People lift a panel carrier by a handle on each side; this is the right one. Measure x rearward and y outward from the carrier's centre axis, z from its underside. The side wall reaches y 162.5.

The handle meets three hollow posts, 14 mm across, all at y 170. One ends at x -82, z 274 and faces down. Two face up: x -20, z 47 and x 38, z 68. Each has a 3 mm end with a 4 mm hole, reached from inside the post.

A gloved hand needs 25 mm between grip and wall, and a place for the thumb near the top. Nothing may pass y 230. The worst lift is 90 N upward at the grip. Charge must drain to the carrier, and it is washed and dried at 70 °C. Make 3,000 a year.

The upper post faces down and the lower two face up, so the handle stands between them. A lift presses the upper foot against its post. The grip hangs 37 mm outside the posts; 90 N there gives 90 x 37 / 206 = 16 N of sideways force at the feet, which is little. The grip's middle is at x -15, 67 mm behind the upper foot, so the lower feet's screws take part of the lift as a pull. Even the whole 90 N on one of them is little for a 3.5 mm thread 10 mm deep in PC.

I mould it in PC ESD. Three bullet-shaped feet, 13.2 mm across, take 3.5 mm thread-forming screws through the posts' ends. A strap rises from the lower feet and leans out to the grip. Between z 117 and 207 its inner face is at y 195 or more, which leaves 32 mm for fingers.

The grip is about 9 mm thick, too much for a solid moulding. Pockets from outside core it down to a 2.5 mm skin with ribs between, and the side toward the fingers stays smooth. A flared thumb rest, out to y 207, tops it and ties it to the upper foot.

Left square, the grip's two edges toward the wall, which the fingers close round, would be corners of 90°, and the thumb rest's rim would be about as sharp. They could cut a glove or a finger, so the grip's edges are half-round, 2.6 to 4.9 mm in radius with its thickness, and meet its flats at a blunt 164°. The rim is rounded to 1 mm, above and below.

The model, in build123d:

```python
"""Right handle. Origin, x and z are the brief's, but outward is -y here."""

from functools import cache
from build123d import *

WIDTH = 414.5
DRAFT = 1.2
BOSS_Y = 170
BOSS_R = 7
HANDLE_Y = 163.5
TOP_BOSS = (-82, 274)
FRONT_POST = (-20, 47)
REAR_POST = (38, 68)
GRIP_Y = WIDTH / 2
GRIP = [  # z, front x, rear x, inner y, outer y
    (57, -27, 30, HANDLE_Y, 168), (72, -25, 30, 168, 173), (87, -21, 29, 176.5, 182), (102, -17, 27, 186.5, 192),
    (117, -14, 26, 196, 201), (132, -17, 24, 200.5, 206), (147, -23, 20, 199, 207), (162, -30, 14, 198, 207),
    (177, -37, 7, 198, 207), (192, -46, -2, 197, 206.5), (207, -58, -12, 195, 204), (222, -64, -22, 191.5, 197),
    (237, -69, -28, 190.5, 195.5), (252, -74, -32, 191, 196), (267, -80, -35, 193, 198)]
GRIP_COLUMNS, GRIP_POCKETS = 5, [(k + 0.08, k + 0.92) for k in range(5, 10)]  # from row, to row
GRIP_DIMPLES = [(10.1 + k * 0.45, 10.4 + k * 0.45) for k in range(5)]
FORK = [(-35, 50), (-35, 58.5), (-1, 58.5), (21, 75), (24, 75), (26, 58.5), (35, 58.5), (35, 50)]  # the arch between the lower feet
REST, REST_Y = Plane((-85.5, -HANDLE_Y, 245)).rotated((1, -16, 0)), 191  # the top of the thumb rest, and where it is widest
PAD_T, PAD = 3.6, [(-85, 244), (-45, 255.5), (-38, 263), (-66, 292), (-73.5, 292), (-73.5, 273.5), (-90.5, 273.5), (-90.5, 292), (-94, 292), (-94, 260)]
SKIN = 2.5
HANDLE_SCREW = (3.5, 13)
PILOT = 0.43  # pilot radius over screw diameter


def drafted(sketch, plane, depth, angle=DRAFT, mode=Mode.ADD):
    """Raises a sketch from the plane, narrowing by the draft."""
    prisms = [Solid.extrude(face, (0, 0, depth)) for face in sketch.faces()]
    add([plane * prism.draft(prism.faces().sort_by(Axis.Z)[1:-1], Plane.XY, angle) for prism in prisms], mode=mode)


def block(plane, width, height, depth, radius=0, angle=DRAFT, at=((0, 0),), mode=Mode.ADD):
    """Drafted rectangular pads, ribs or pockets."""
    with BuildSketch() as base:
        with Locations(*at):
            RectangleRounded(width, height, radius) if radius else Rectangle(width, height)
    drafted(base.sketch, plane, depth, angle, mode)


def above(z):
    return Plane.XY.offset(z)


def outline(points, radius=0):
    """A closed outline, with its corners rounded."""
    with BuildSketch() as shape:
        with BuildLine():
            FilletPolyline(*points, radius=radius, close=True) if radius else Polyline(*points, close=True)
        make_face()
    return shape.sketch


@cache
def strap():
    """The handle's flowing body: flat toward the wall, with half-round edges for the fingers to close round."""
    with BuildPart() as body:
        for z, x0, x1, inner, outer in GRIP:
            middle, inset = (inner + outer) / 2, (outer - inner) * 0.38  # just short of a half circle, so that the loft keeps its corners
            with BuildSketch(above(z)):
                with BuildLine():
                    Line((x0 + inset, -inner), (x1 - inset, -inner))
                    ThreePointArc((x1 - inset, -inner), (x1, -middle), (x1 - inset, -outer))
                    Line((x1 - inset, -outer), (x0 + inset, -outer))
                    ThreePointArc((x0 + inset, -outer), (x0, -middle), (x0 + inset, -inner))
                make_face()
        loft()
    return body.part


def on_grip(row, across):
    """A place (x, z) on the grip, by row and by share of its width."""
    k, part = int(row), row % 1
    z, x0, x1 = (a + (b - a) * part for a, b in zip(GRIP[k][:3], GRIP[k + 1][:3]))
    return x0 + 3 + (x1 - x0 - 6) * across, z


def foot(shank, nose):
    """A bullet-shaped foot that stands on one of the shell's bosses, with a flat back."""
    r = BOSS_R - 0.4
    with BuildPart() as bullet:
        with BuildSketch(Plane.XZ) as half:
            with BuildLine():
                Polyline((2, shank + nose), (0, shank + nose), (0, 0), (r, 0), (r, shank))
                TangentArc((r, shank), (2, shank + nose), tangent=(0, 1))
            make_face()
        revolve(axis=-Axis.Z, revolution_arc=180)
        with BuildSketch(mode=Mode.PRIVATE) as whole:
            add(half.sketch_local)
            mirror(about=Plane.YZ)
        drafted(whole.sketch, Plane.XZ.rotated((0, 0, 180)), BOSS_Y - HANDLE_Y, -DRAFT)
        split(bisect_by=Plane.XY)
    return bullet.part


def foot_cores():
    with BuildPart() as cores:  # the lower feet are hollowed from the wall's side
        for (x, z), width, length, depth in ((FRONT_POST, 5, 8, 6), (REAR_POST, 6, 15, 8)):
            block(Plane.XZ.offset(HANDLE_Y - 1), width, length, depth + 1, 2, at=[(x, z + 12.5 + length / 2)])
    return cores.part


@cache
def make_right_handle():
    widest, tip = HANDLE_Y - REST_Y, HANDLE_Y - GRIP_Y
    with BuildPart() as thumb_rest:
        with BuildSketch(REST):
            add(outline([(0, 9), (-1.5, widest), (0, tip), (44, tip), (55, widest - 8), (58, widest + 1), (47, widest + 10), (42, 9)], 5))
        extrude(amount=5, both=True)
        with BuildSketch(Plane(REST.origin, x_dir=REST.y_dir, z_dir=REST.x_dir).offset(-5)):
            with BuildLine():  # bellied underneath, so that both halves of the mould draw
                Polyline((-0.1, -3.6), (-0.1, 0), (tip - 1, 0), (tip - 1, -3.2))
                ThreePointArc((tip - 1, -3.2), (widest, -3.8), (-0.1, -3.6))
            make_face()
        extrude(amount=70, mode=Mode.INTERSECT)
        top_and_belly = thumb_rest.faces().sort_by(SortBy.AREA)[-2:]
        fillet([edge for face in top_and_belly for edge in face.edges().sort_by(Axis.Y)[:-1]], 1)  # the rim, all but its end at the wall
    with BuildPart() as handle:
        add(strap())
        split(bisect_by=REST.offset(-1), keep=Keep.BOTTOM)
        inward = Plane((0, -GRIP_Y - 1, 0), x_dir=(1, 0, 0), z_dir=(0, 1, 0))
        with BuildPart(mode=Mode.SUBTRACT):
            for a, b in GRIP_POCKETS + GRIP_DIMPLES:
                floor = max(GRIP[int(a)][3], GRIP[int(a) + 1][3]) + SKIN
                for column in range(GRIP_COLUMNS):
                    corners = [on_grip(row, (column + share) / GRIP_COLUMNS) for row, share in ((a, 0.13), (a, 0.87), (b, 0.87), (b, 0.13))]
                    drafted(outline([(x, -z) for x, z in corners]), inward, GRIP_Y + 1 - floor)
        drafted(outline([(x, -z) for x, z in FORK]), inward.offset(25), 25, 2, Mode.SUBTRACT)
        add(thumb_rest.part)
        drafted(outline(PAD), Plane.XZ.offset(HANDLE_Y), PAD_T)
        block(Plane.XZ.offset(HANDLE_Y), 7, 4, 7, at=[(REAR_POST[0] - BOSS_R - 1.5, REAR_POST[1] + 2.3)])  # ties the rear foot to the fork
        for (x, z), turn, shank, nose in ((TOP_BOSS, 180, 2, 13), (FRONT_POST, 0, 6, 17), (REAR_POST, 0, 20, 12)):
            with Locations(Location((x, -BOSS_Y, z), (0, turn, 0))):
                add(foot(shank, nose))
                add(Solid.make_cone(PILOT * HANDLE_SCREW[0], PILOT * HANDLE_SCREW[0] - 0.1, 11), mode=Mode.SUBTRACT)
        add(foot_cores(), mode=Mode.SUBTRACT)
    return handle.part


result = make_right_handle()
```
